Four stacks in a press fixture need an exact height: two depth stops, a support pin and the rod of a clip-setting cylinder. This part sits in each stack and is the one that gets corrected when the station is set up.

- Each upper piece has an M8 stud, 20 mm long, that passes through this part into the piece below.
- The cylinder's rod has a thread only 13 mm deep. At least 10 mm of thread must be engaged everywhere.
- Up to 1 mm may have to come off the height.
- The stops' pieces are 28.6 mm across, with 0.8 mm chamfers. One stop may take 8.4 kN alone.
- It must not settle under repeated blows.
- 24 a year, the same for all four stacks.

The studs fix the height. With 20 mm of stud and a 13 mm thread, the shim must never be thinner than 7 mm, and 10 mm of engagement allows no more than 10. I make it 8 mm: the stud enters 12 mm, and the permitted 1 mm can still be faced off.

The diameter is 28.6 mm, to match the stops, with a 9 mm hole for the stud. Under the stop's chamfered face that leaves about 508 mm², so 8.4 kN presses with 17 MPa, far too little to make C45 settle. It is drilled on the bar, parted off and faced to height on the lathe, which is also how the fitter corrects it. The edges have 0.5 mm chamfers.

CAD program (OpenSCAD, mm):

```openscad
// Shim.

$fn = 96;

CLEARANCE_8 = 9;
STOP_D = 28.575;
SHIM_T = 8;
CHAMFER = 0.5;
eps = 0.01;

// A round disc about the axis, with both rims chamfered.
module chamfered_disc(d, h, c) {
    rotate_extrude()
        polygon([
            [0, 0],
            [d / 2 - c, 0],
            [d / 2, c],
            [d / 2, h - c],
            [d / 2 - c, h],
            [0, h]
        ]);
}

difference() {
    chamfered_disc(STOP_D, SHIM_T, CHAMFER);
    translate([0, 0, -eps])
        cylinder(d = CLEARANCE_8, h = SHIM_T + 2 * eps);
}
```
